- Task: hold a floating brake caliper beside the elbow of a manipulator.
- Datum: elbow axis. x points sideways, y back towards the column; heights are from the disc's mid-plane.
- The fixed head's steel side plate has its outer face at x = 87 and is stiffened from inside by a web at y = 73 to 81.
- Two caliper pins, 17.9 mm across and tapped M10 in their ends, stand on a plane 31 mm below the disc, at x = 210, y = ±34.
- The brake cylinder hangs down through that plane: 95.5 mm square, centred on x = 148, y = 0.
- The outer arm sweeps just above the disc, so the support has to come from below.
- Brake drag: 1.76 kN along y at x = 148, either way.
- 60 a year; dusty hall.

The cylinder stands between the head and the pins, so the bracket has to go round it. A flat hook, laser-cut from 12 mm S355, does that in one piece.

It starts at the side plate with a 36 mm root that covers the web behind, where the plate can't flex. It passes the cylinder on the column side and turns forward past its outer face as a strip 32 mm wide, 2 mm clear of the cylinder. Two drilled 11 mm holes take M10 screws into the pins from below.

That strip is the weakest part. The drag acts 66 mm beside its middle and bends it in its plane with 116 N m: 57 MPa. It also acts 37 mm above the middle of the plate and bends the strip flatwise with 65 N m: 85 MPa. Together that is about 145 MPa in the full width. The screw hole at y = 34 leaves 21 mm of it: with the whole load there, 77 MPa in the plane, 129 MPa flatwise and 7 MPa of straight pull make at most about 215 MPa, which S355 bears. The inner corner has a 15 mm radius. The bracket is welded on and painted with the head.

The part in build123d (millimetres):

```python
"""Elbow bracket. Reaches from the head's side round the brake cylinder; from the elbow axis.

z = 0 is the face that the pins stand on, 31 mm below the disc's mid-plane, and z points down.
"""

import math
from collections import namedtuple
from build123d import *

HEAD_REACH = 150
CLEAR = {5: 5.5, 6: 6.6, 8: 9, 10: 11, 12: 13.5, 16: 17.5}  # ISO 273, medium
Compact = namedtuple("Compact", "bore stroke side length holes screw through rod nose tap deep")  # ISO 21287
Brake = namedtuple("Brake", "disc cylinder newtons low gap")
ELBOW_BRAKE = Brake(340, Compact(80, 6, 95.5, 78, 72, 10, 8.5, 20, 14, 10, 16), 2200, -25, 3)
PAD_INSET = 22
SLIDE_EDGE = 14
BRACKET_T = 12
WEB_T = 8
HEAD_W = 154
HEAD_T = 10
HEAD_WEB_X = 69
HEAD_OUT = HEAD_W / 2 + HEAD_T
CUT = Mode.SUBTRACT
SIDES = (-1, 1)


def outline(*corners):
    """A face round (x, y) corners and (x, y, radius) circles, anticlockwise; a negative radius is a hollow corner."""
    rounds = [(Vector(c[0], c[1]), c[2] if len(c) > 2 else 0) for c in corners]
    lines = []
    for (a, ra), (b, rb) in zip(rounds, rounds[1:] + rounds[:1]):
        normal = (b - a).normalized().rotate(Axis.Z, -math.degrees(math.acos((ra - rb) / (b - a).length)))
        lines.append((a + normal * ra, b + normal * rb))
    edges = []
    for (p, q), (start, end) in zip(lines[-1:] + lines, lines):
        if (q - start).length > 1e-6:
            edges.append(Edge.make_tangent_arc(q, (q - p).normalized(), start))
        edges.append(Edge.make_line(start, end))
    return Face(Wire(edges))


def holes(d, *spots):
    with Locations(*spots):
        Circle(d / 2, mode=CUT)


def pad_r(b):
    return b.disc / 2 - PAD_INSET


def caliper_half(b):
    return math.ceil(b.cylinder.side / 2)


def slide_spots(b):
    return [(caliper_half(b) + SLIDE_EDGE, side * (caliper_half(b) - SLIDE_EDGE)) for side in SIDES]


b = ELBOW_BRAKE
spots, near = [(pad_r(b) + x, y) for x, y in slide_spots(b)], HEAD_REACH - HEAD_WEB_X - WEB_T
inner, outer = spots[0][0] - 12, spots[0][0] + 20
with BuildPart() as bracket:
    with BuildSketch():
        add(outline((HEAD_OUT, near), (inner - 15, near - 15, -15), (inner + 6, 6 - caliper_half(b), 6), (outer - 6, 6 - caliper_half(b), 6),
                    (outer - 40, near - 10, 40), (HEAD_OUT, near + 36)))
        holes(CLEAR[10], *spots)
    extrude(amount=BRACKET_T)

result = bracket.part
```
